A robot's wrist motor must lift out of its housing together with the 60 mm wave generator on its shaft, and this adapter makes that possible; 300 a year are needed. On the common axis, from the housing's face, it enters a 64 mm bore 12 mm deep with grease behind it, and is held by M4 threads at radius 37.5 mm and 70, 110, 250 and 290 degrees; above it sits the 1.6 kg motor, with a 60 mm square flange, a 50 mm pilot 3 mm long and four M5 screws on a 70 mm circle at 45 degrees, its face 6 mm above the housing's.

The wave generator is wider than the motor's 50 mm pilot, so the housing's bore has to be 64 mm and the ring fills the difference. With only 6 mm between the two faces, the M5 threads are 6 mm long. That is enough in steel, but short in aluminium, so the ring is C45.

It is turned. A 64 mm spigot, 9 mm long, centres it in the housing, and its groove takes a 2.5 mm O-ring against the grease. The motor's pilot bore is turned in the same chucking, so motor and housing share one axis. A step 1.2 mm deep round that bore takes the motor's own O-ring.

The rim is 84 mm across. The M4 heads stand beside the motor's plain sides and clear them by 1.7 mm, so the four screws can be reached with the motor in place.

The model, in CadQuery:

```python
"""Motor ring."""

import math
import cadquery as cq

MOTOR_RING, RING_SPIGOT, SPIGOT_GROOVE = (84, 6), (64, 9), 3.15  # the motor lifts out with this ring and the 60 mm wave generator on it
RING_SCREW_R, RING_SCREW_ANGLES = 37.5, (70, 110, 250, 290)  # beside the motor's two plain sides
SLIP = 0.04
O_RING = 2.5
SQUEEZED = 0.8
PILOT, CORD, CIRCLE, SCREW = 50, 1.5, 70, 5  # 400 W
SCREW_CLEARANCE = 4.5  # M4
CHAMFER = 0.4


def polar(radius, angle):
    return radius * math.cos(math.radians(angle)), radius * math.sin(math.radians(angle))


SPIGOT_O_RING = RING_SPIGOT[0] - 2 * SQUEEZED * O_RING

# Drawn from its seat on the wrist body; the step in its bore takes the motor's O-ring.
(across, thick), (spigot, long) = MOTOR_RING, RING_SPIGOT

flange = cq.Workplane("XY").circle(across / 2).extrude(thick).edges("%CIRCLE").chamfer(CHAMFER)
neck = cq.Workplane("XY").circle((spigot - SLIP) / 2).extrude(-long).faces("<Z").edges().chamfer(CHAMFER)

ring = (
    flange.union(neck)
    .faces(">Z").workplane(origin=(0, 0, 0))
    .cboreHole(PILOT + SLIP, PILOT + 2 + 2 * CORD, SQUEEZED * CORD)
)
ring = ring.edges("%CIRCLE").edges(cq.selectors.RadiusNthSelector(0)).chamfer(CHAMFER)
ring = ring.faces(">Z").edges(cq.selectors.RadiusNthSelector(0)).chamfer(CHAMFER)

# O-ring groove
groove = (
    cq.Workplane("XY", origin=(0, 0, -long / 2))
    .circle(spigot / 2 + 1)
    .circle(SPIGOT_O_RING / 2)
    .extrude(SPIGOT_GROOVE / 2, both=True)
)
ring = ring.cut(groove)

# screws
ring = (
    ring.faces(">Z").workplane(origin=(0, 0, 0))
    .pushPoints([polar(RING_SCREW_R, angle) for angle in RING_SCREW_ANGLES])
    .hole(SCREW_CLEARANCE)
)

# motor screws
result = (
    ring.faces(">Z").workplane(origin=(0, 0, 0))
    .polarArray(CIRCLE / 2, 45, 360, 4)
    .hole(SCREW)
)
```
